- Rings the four propellers of a 32 g indoor quadcopter and steadies its receiver and canopy.
- Datum: craft's middle at floor level, y rearward, z up.
- Propellers: 30.4 across, axes at (±19.45, ±19.45), tips between z 19.6 and 20.7.
- Chassis below: seat at z 15; arms 2.4 wide along the diagonals, tops at z 17.4; a central block up to z 20.4 stays 17.55 from each axis. M1.2 screws rise at (0, ±17.4) to z 19.6.
- Receiver: 0.8 board leaning back 20°, dropped in from above, front lower edge at y 0.6, z 21, wings to x ±14.6.
- Canopy: front edge rests at x ±6.5, z 22; chin at z 19.8 between the front rotors.
- Side blow 16 N on any ring; low mass matters.
- Workshop nozzle 0.6 mm; no moulds. 100 a year.

The rings must guard the tips, survive knocks and weigh little. They are one PETG filament print with the rotor axes upright, so each wall is laid in loops, closed above the arm notches.

The throat is 32 mm, which leaves 0.8 mm at the tips. The wall is 1.15 mm, two beads; a single bead would have a quarter of the bending strength. It flares at top and bottom, to a rim of 35.4 mm. Across a plain ring, 16 N still gives about 55 MPa, past PETG's yield, so crash tests must prove it.

Notches 2.8 mm wide drop over the arms and locate the set. Webs 4.8 mm high tie the rings together, and two of them hold the screws over 4.6 mm. Two ribs with lugs carry a leaning slot 1.1 mm wide for the 0.8 mm receiver. Stubs on the front rims support the canopy's edge.

The part in CadQuery (millimetres):

```python
"""Duct set."""

import math
import cadquery as cq

DIAGONAL = 55
REACH = DIAGONAL / 2
OFFSET = REACH * math.cos(math.radians(45))
ROTORS = [("front right", 225, -1, 20), ("front left", 315, 1, 37), ("rear left", 45, -1, 48), ("rear right", 135, 1, 6)]
TILT = 20  # camera and receiver lean back by this
PILOT_D = 0.95
BOSS_D = 3.4
LEAD_IN = 0.3
PLAY, SLOT_PLAY = 0.2, 0.15  # a side: between printed pieces, and in a slot that locates
DUCT_Z, RIM_Z = 15, 22
THROAT_R, WAIST_R = 16, 17.15
MOUTH_R, RIM_R, SKIRT_R = 16.5, 17.7, 17.35
LIP_H, FLARE_H = 0.6, 1.8
WEB_Z, WEB_OUT, WEB_IN = 19.8, 21.7, 15.2  # its height, and the centres of its two coves
DUCT_SCREW_Y = 17.4
RIB_X, RIB_W, RIB_Z = 9.5, 1.6, 18.8
LUG_Z, LUG_Y, LUG_L = 23.2, 2.3, 5.2
REST_X, REST_W, REST_R = 6.5, 1.2, 18.7  # a stub on each front rim, under the canopy's edge
ARM_Z = 17.4
DECK_Z = 20.4
ARM_W = 2.4
BOARD_T = 0.8
RX_Y, RX_Z = 0.6, 21  # the front lower edge of the receiver's wings
RX_WING_X = 14.6
RX_TOP = 9.9
FORWARD = (0, -math.cos(math.radians(TILT)), math.sin(math.radians(TILT)))
RX_FACE = cq.Plane(origin=(0, RX_Y, RX_Z), xDir=(1, 0, 0), normal=FORWARD)


def both_sides(half):
    """A closed outline from its right half."""
    return half + [(-x, y) for x, y in reversed(half) if x]


def flare_radius(out, height):
    """The radius of an arc that leaves a vertical wall and ends this far out and along."""
    return (out**2 + height**2) / (2 * out)


def pilot(depth):
    """The hole for a tapping screw that enters from below."""
    return (
        cq.Workplane("XZ")
        .polyline([(0, 0), (PILOT_D / 2 + LEAD_IN, 0), (PILOT_D / 2, LEAD_IN), (PILOT_D / 2, depth), (0, depth)])
        .close()
        .revolve(360, (0, 0), (0, 1))
    )


ring = (
    cq.Workplane("XZ")
    .moveTo(THROAT_R, RIM_Z - FLARE_H - LIP_H)
    .lineTo(THROAT_R, DUCT_Z + FLARE_H)
    .lineTo(SKIRT_R - WAIST_R + THROAT_R, DUCT_Z)
    .lineTo(SKIRT_R, DUCT_Z)
    .lineTo(SKIRT_R, DUCT_Z + LIP_H)
    .radiusArc((WAIST_R, DUCT_Z + FLARE_H), flare_radius(SKIRT_R - WAIST_R, FLARE_H - LIP_H))
    .lineTo(WAIST_R, RIM_Z - FLARE_H - LIP_H)
    .radiusArc((RIM_R, RIM_Z - LIP_H), flare_radius(RIM_R - WAIST_R, FLARE_H))
    .lineTo(RIM_R, RIM_Z)
    .lineTo(MOUTH_R, RIM_Z)
    .radiusArc((THROAT_R, RIM_Z - FLARE_H - LIP_H), -flare_radius(MOUTH_R - THROAT_R, FLARE_H + LIP_H))
    .close()
    .revolve(360, (0, 0), (0, 1))
)
# notch over the arm
half = ARM_W / 2 + PLAY
notch = (
    cq.Workplane("YZ")
    .polyline(both_sides([(half + LEAD_IN, DUCT_Z), (half, DUCT_Z + LEAD_IN), (half, ARM_Z)]))
    .close()
    .extrude(-RIM_R)
)
ring = ring.cut(notch)

rest = (
    cq.Workplane("XZ", origin=(OFFSET, -OFFSET, 0))
    .polyline([
        (WAIST_R - 0.3, DECK_Z + PLAY),
        (RIM_R - 0.3, DECK_Z + PLAY),
        (REST_R, RIM_Z - 0.4),
        (REST_R, RIM_Z),
        (WAIST_R - 0.3, RIM_Z),
    ])
    .close()
    .revolve(360, (0, 0), (0, 1))
    .intersect(
        cq.Workplane("XY", origin=(REST_X, -OFFSET, 0)).box(REST_W, OFFSET, RIM_Z, centered=(True, False, False))
    )
)

# ribs that carry the receiver
slot = (
    cq.Workplane(RX_FACE)
    .workplane(offset=-BOARD_T / 2)
    .box(2 * RX_WING_X, RX_TOP, BOARD_T + 2 * SLOT_PLAY, centered=(True, False, True))
)
lug = cq.Workplane("XY", origin=(0, LUG_Y, RIM_Z)).box(RIB_W, LUG_L, LUG_Z - RIM_Z, centered=(True, True, False))
rib = (
    cq.Workplane("XZ")
    .polyline(both_sides([((WAIST_R - THROAT_R) / 2, RIB_Z), (RIB_W / 2, RIM_Z)]))
    .close()
    .extrude(OFFSET / 2, both=True)
    .union(lug)
    .cut(slot)
    .edges(">Z and |X")
    .chamfer(LEAD_IN)
)

# webs between neighbours
ducts = (
    cq.Workplane("XY", origin=(0, 0, DUCT_Z))
    .polarArray((WEB_OUT + WEB_IN) / 2, 0, 360, 4)
    .rect(WEB_OUT - WEB_IN, 2 * BOSS_D)
    .extrude(WEB_Z - DUCT_Z)
)
for centre in (WEB_OUT, WEB_IN):
    ducts = (
        ducts.polarArray(centre, 0, 360, 4)
        .circle(math.hypot(OFFSET, centre - OFFSET) - WAIST_R + 0.03)
        .cutBlind(WEB_Z - DUCT_Z)
    )
ducts = (
    ducts.pushPoints([(0, DUCT_SCREW_Y), (0, -DUCT_SCREW_Y)])
    .rect(2 * BOSS_D, BOSS_D)
    .extrude(WEB_Z - DUCT_Z)
    .union(rib.translate((RIB_X, 0, 0)))
    .union(rib.translate((-RIB_X, 0, 0)))
    .rarray(2 * OFFSET, 2 * OFFSET, 2, 2)
    .circle(WAIST_R - 0.3)
    .cutBlind(RIM_Z - DUCT_Z)
    .union(rest)
    .union(rest.mirror("YZ"))
)
for _, bearing, _, _ in ROTORS:
    ducts = ducts.union(ring.translate((REACH, 0, 0)).rotate((0, 0, 0), (0, 0, 1), bearing))
for y in (DUCT_SCREW_Y, -DUCT_SCREW_Y):
    ducts = ducts.cut(pilot(WEB_Z - DUCT_Z).translate((0, y, DUCT_Z)))

result = ducts
```
